- Holds a light sensor that looks straight up through a 6.5 mm hole in a turntable, to see whether a photomask lies above.
- Datum: turning axis, top of the base plate.
- Sensor: 31 x 10.8 x 20 mm, 12 g. Its spot must stand at (0, 43), its top 28 mm up. Its back face, at y = 48.4, has two M3 threads at x = ±12.7, 14 mm up.
- Base plate: two M3 threads at (±7.5, 54.5).
- Neighbours: an actuator's side at y = 37; a sliding stand that comes in to x = 18.7 beyond y = 54; another sensor 20.5 mm up, beyond y = 53.
- Still, indoor clean room, wiped with alcohol.
- 40 a year.

Only 0.6 mm is free between the sensor's front and the actuator, so the bracket has to stand behind the sensor, with its foot pointing away. That makes it a plain angle with one bend. I cut it from 1 mm 304 sheet, which needs no coating and carries 12 g with ease.

It is 34 mm long, enough for holes 25.4 mm apart, and stays inside the stand's reach. The upright is 19 mm high: 5 mm above the sensor's screws, and under the neighbouring sensor. The foot is 11 mm deep, which puts the base screws 6.1 mm from the back face. A pan head there clears the 1 mm bend radius.

All four holes are 3.4 mm for M3. That play lets the fitter centre the spot under its hole before tightening.

The part in build123d (millimetres):

```python
"""Sensor bracket. Its origin lies on top of the base plate, at the sensor's back face: 48.4 mm from the turning axis, toward +y."""

from build123d import *

CLEAR = {2: 2.4, 2.5: 2.7, 3: 3.4, 4: 4.5, 6: 6.6}
BASE_T = 9
SIGHT_R = 43
SENSOR_W = 10.8
SENSOR_PITCH = 25.4
SENSOR_HOLE_Z = 23
BRACKET_T, BRACKET_R, BRACKET_L, BRACKET_H, BRACKET_FOOT = 1, 1, 34, 19, 11
BRACKET_Y, BRACKET_PITCH, BRACKET_SCREW_Y = SIGHT_R + SENSOR_W / 2, 15, 54.5
WAYS = {"+x": (1, 0, 0), "-x": (-1, 0, 0), "+y": (0, 1, 0), "-y": (0, -1, 0), "+z": (0, 0, 1), "-z": (0, 0, -1)}


def facing(way, x, y, z):
    """A place whose own z points that way; on an upright face its own y points up."""
    across = {"+x": "+y", "-x": "-y", "+y": "-x"}.get(way, "+x")
    return Plane((x, y, z), WAYS[across], WAYS[way]).location


BRACKET_SCREWS = [(s * BRACKET_PITCH / 2, BRACKET_SCREW_Y) for s in (-1, 1)]


def bent_angle(length, foot, height, t, radius):
    """Its upright leg's back lies on y = 0, its foot points to +y."""
    with BuildPart() as angle:
        with BuildSketch(Plane.YZ):
            Polygon((0, 0), (foot, 0), (foot, t), (t, t), (t, height), (0, height), align=None)
            fillet(vertices().sort_by_distance((0, 0))[0], radius + t)
            fillet(vertices().sort_by_distance((t, t))[0], radius)
        extrude(amount=length / 2, both=True)
    return angle.part


with BuildPart() as bracket:
    add(bent_angle(BRACKET_L, BRACKET_FOOT, BRACKET_H, BRACKET_T, BRACKET_R))
    with Locations(*[(x, y - BRACKET_Y) for x, y in BRACKET_SCREWS], *[facing("+y", s * SENSOR_PITCH / 2, 0, SENSOR_HOLE_Z - BASE_T) for s in (-1, 1)]):
        Hole(CLEAR[3] / 2)

result = bracket.part
```
